A fan on the generator's own shaft draws cooling air through the windings and throws it out at the sides.

- Heat to remove: 13 kW, at a shaft speed of 1,800 rpm.
- Datum: a shoulder on the shaft; distances run from it toward the engine. The seat is 75.08 mm in diameter and 85 mm long, and ends at the coupling's hub. A key 20 mm wide stands 4.5 mm proud.
- Air arrives through a fixed ring with a 360 mm hole, 12 mm behind the shoulder.
- It leaves through windows in the housing, from 23 to 109 mm. The housing is about 506 mm inside.
- The housing's floor lies at 119 mm. Twelve bolts, 41.4 mm long with their heads, must be drawn out of it on a 428.6 mm circle with the fan in place.
- Balanced, as it shares the rotor's single bearing.
- Yearly need: 500.

Air comes in along the shaft and must leave sideways, which calls for a radial fan. It is sand cast in A356: light on the shaft, and a pattern is cheap enough for 500 a year. Bore, faces and rim are turned, the keyway is broached, and the fan is balanced.

- **Disc 450 across, 8 thick:** it clears the housing by 28.
- **Twelve straight blades, 66 high:** their tips run at 41 m/s, for an ideal 1.15 x 41² = 1.9 kPa before losses. They thin from 8 to about 5, so the pattern draws out of the sand.
- **Radial blades:** the spin pulls them along their 85 length, not across their thickness. Some 0.1 kg at 0.175 m gives 620 N and about 2 MPa at the root.
- **Disc set 11 back from the hub's end:** this leaves 45 to the housing's floor, so the 41.4 bolts come out. With the disc at the hub's end there would be 34.

CAD program (CadQuery, mm):

```python
"""Alternator fan.

z = 0 is the hub's end at the coupling, and z runs away from the engine to the shaft's shoulder at z = 85, the brief's datum.
HUB_END, BLOWER_DISC and BLOWER_END count the same way, but from the face of the engine's flywheel housing: the shoulder is at 135.
"""

import cadquery as cq

HUB_BOSS = 120
HUB_END = 50
BLOWER_D, BLOWER_EYE, BLOWER_DISC, BLOWER_END, BLOWER_BLADES, BLADE_T = 450, 280, (61, 69), 135, 12, 8
LEAD_IN = 1
DRIVE_SEAT = 75
DRIVE_KEY = (20, 12, 140)
KEY_SUNK = 0.625


def keyway_top(seat, size):
    return seat / 2 + (1 - KEY_SUNK) * size[1] + 0.4


def fan_casting():
    back, front, end = (u - HUB_END for u in (*BLOWER_DISC, BLOWER_END))
    stock = 3
    profile = [(DRIVE_SEAT - 8, -stock), (HUB_BOSS - 14, -stock), (HUB_BOSS - 12, back), (BLOWER_D + 6, back), (BLOWER_D + 5, front),
               (HUB_BOSS - 10, front), (HUB_BOSS - 14, end + stock), (DRIVE_SEAT - 5, end + stock), (DRIVE_SEAT - 9, back)]
    disc = (
        cq.Workplane("XZ")
        .polyline([(d / 2, z) for d, z in profile])
        .close()
        .revolve(360, (0, 0), (0, 1))
        # the two corners between hub and disc
        .edges("%CIRCLE")
        .filter(lambda e: HUB_BOSS - 13 < 2 * e.radius() < HUB_BOSS - 9)
        .fillet(6)
    )
    blades = (
        cq.Workplane("XY", origin=(0, 0, front))
        .polarArray((BLOWER_D + BLOWER_EYE) / 4 - 7, 0, 360, BLOWER_BLADES)
        .slot2D((BLOWER_D - BLOWER_EYE) / 2, BLADE_T)
        .extrude(end - front, taper=1.2)
    )
    # the blade roots are the short edges on the disc's front
    return (
        disc.union(blades)
        .edges()
        .filter(lambda e: abs(e.Center().z - front) < 0.01 and e.Length() < BLOWER_D / 2)
        .fillet(3)
    )


length = BLOWER_END - HUB_END
machined = cq.Workplane("XY").circle(BLOWER_D / 2).circle(DRIVE_SEAT / 2).extrude(length)
keyway = cq.Workplane("XY").box(
    keyway_top(DRIVE_SEAT, DRIVE_KEY), DRIVE_KEY[0], length, centered=(False, True, False)
)

result = (
    fan_casting()
    .intersect(machined)
    .edges("%CIRCLE")
    .filter(lambda e: abs(e.radius() - DRIVE_SEAT / 2) < 0.005)
    .chamfer(LEAD_IN)
    .cut(keyway)
)
```
